Whatever the store robot runs into at creeping speed, this part touches first. One serves each end; 60 a year. Datum: the floor under the robot's middle, distances given toward the end in question.

It rests on four 15 mm rubber mounts with M4 threads, tops 101 mm up, at (±32, 250) and (±195, 148). At (±78, 238) it carries an M4 cap nut underneath that works a switch. It must be free to move 20 mm lengthwise and 8 across, and then stop on a plate, 25 to 30 mm up, whose edge lies 263 ahead and 216 to the side.

The band above reaches 261 ahead and 221 to the side, and must never be hit first. A scanner looks out from 106 mm upward. The wheel covers end 103 ahead of the axle and reach 228 to the side. Thresholds are 13 mm high. The whole robot may be 650 long and 550 wide.

Start from the plate's edge: 263 + 20 and 216 + 8 give the inner faces, and a 3 mm wall brings the outline to 286 and 227 mm. Ahead that is enough, at the sides it is not.

The sides are arcs, widest at the axle, and with a half width of 227 this part would reach only 222 where it ends. The wheel covers stand 6 further out, so a leg that the robot grazes there would meet a cover first, and no switch would open. A switch opens only after 3 mm of travel, and a push at the very end also turns the part a little, so the ends must stand about 5 outside the covers. I therefore make the outline's half width 238, which gives 233 at the ends. The part stands 25 proud of the band ahead and 17 at the sides.

To keep the 8 across, the plate's edge must lie at 238 - 3 - 8 = 227 to the side. I ask the plate's designer to bring it out by 11; with the edge at 216 this part would move 19 across before it stops.

I vacuum-form it in ABS, which takes knocks, and the tool is cheap enough for 60 pieces. The form is a tray with 3° of draft and a 6 mm top edge; its middle is cut away, and a ledge remains. The ledge reaches 50 mm in from the outline, because the switch points lie 41 in. It takes all six screws.

The wall runs from 26 to 104 mm in height: clear of thresholds, and 2 below the scanner's view. It ends 125 mm ahead of the axle, 22 from the wheel cover, so after the full 20 mm stroke 2 are still free.

In plan it is a shallow nose with rounded corners, so a blow off centre still pushes it inward.

The part in CadQuery (millimetres):

```python
"""Bumper. The origin is on the floor under the robot's middle, z points up, and the bumper's end lies toward -y."""

import math
import cadquery as cq

NOSE_R, SIDE_R = 500, 1500  # radii of nose and side
BUMPER_X, BUMPER_Y, BUMPER_R = 238, 286, 120  # the bumpers stand proud of all above them; their ends reach 233 to the side, 5 outside the wheel covers
BAND_WALL, BAND_DRAFT, BAND_EDGE = 3, 3, 6
BUMPER_Z, BUMPER_TOP, BUMPER_LEDGE, BUMPER_END = 26, 104, 50, 125
BUMPER_MOUNTS = [(x * s, -y) for x, y in ((32, 250), (195, 148)) for s in (1, -1)]
SWITCHES = [(78, -238), (-78, -238)]
CLEAR = {3: 3.4, 4: 4.5, 5: 5.5, 6: 6.6, 8: 9}


def turned(spots):
    """The same spots at the other end of the robot."""
    return [(-x, -y) for x, y in spots]


def bumper_outline(inset, z):
    """The bumper in plan, so far inside its outline: a nose, a corner and a side arc in each quarter."""
    wide, long, corner, nose, side = BUMPER_X, BUMPER_Y, BUMPER_R, NOSE_R, SIDE_R
    a, b = cq.Vector(0, long - nose), cq.Vector(wide - side, 0)
    span, way = (b - a).Length, (b - a).normalized()
    along = ((nose - corner) ** 2 - (side - corner) ** 2 + span ** 2) / (2 * span)
    c = a + way * along + cq.Vector(way.y, -way.x) * math.sqrt((nose - corner) ** 2 - along ** 2)
    p, q = (c + (c - centre).normalized() * (corner - inset) for centre in (a, b))
    m = c + (p + q - c * 2).normalized() * (corner - inset)
    half = [(q.x, -q.y), (wide - inset, 0), (q.x, q.y), (m.x, m.y), (p.x, p.y), (0, long - inset), (-p.x, p.y), (-m.x, m.y)]
    points = half + turned(half) + half[:1]
    outline = cq.Workplane("XY", origin=(0, 0, z)).moveTo(*points[0])
    for k in range(1, 17, 2):
        outline = outline.threePointArc(points[k], points[k + 1])
    return outline.close()


def band_body(bottom, top, wall=0.0, below=0.0):
    """A drafted tray on the bumper's outline, or the room inside it; it runs on below its rim."""
    slope = math.radians(BAND_DRAFT)
    inset = wall / math.cos(slope) - below * math.tan(slope)
    return (
        bumper_outline(inset, bottom - below)
        .extrude(top - wall - bottom + below, taper=BAND_DRAFT)
        .faces(">Z")
        .edges()
        .fillet(BAND_EDGE - wall)
    )


def make_bumper():
    """The lower band of one end. It floats on four rubber mounts, opens its switches after 3, and meets the floor plate after 20.
    The scanners slow the robot to 0.2 m/s near anything, and from that speed it stops within 16."""
    outside = band_body(BUMPER_Z, BUMPER_TOP)
    room = band_body(BUMPER_Z, BUMPER_TOP, BAND_WALL, 1)
    opening = bumper_outline(BUMPER_LEDGE, BUMPER_Z).extrude(BUMPER_TOP)
    end = cq.Workplane("XY", origin=(0, -BUMPER_END, 0)).box(
        3 * BUMPER_X, BUMPER_Y, 2 * BUMPER_TOP, centered=(True, False, False)
    ).translate((0, -BUMPER_Y, 0))
    holes = (
        cq.Workplane("XY", origin=(0, 0, BUMPER_TOP))
        .pushPoints(BUMPER_MOUNTS + SWITCHES)
        .circle(CLEAR[4] / 2)
        .extrude(-BAND_WALL)
    )
    return outside.cut(room).cut(opening).intersect(end).cut(holes)


result = make_bumper()
```
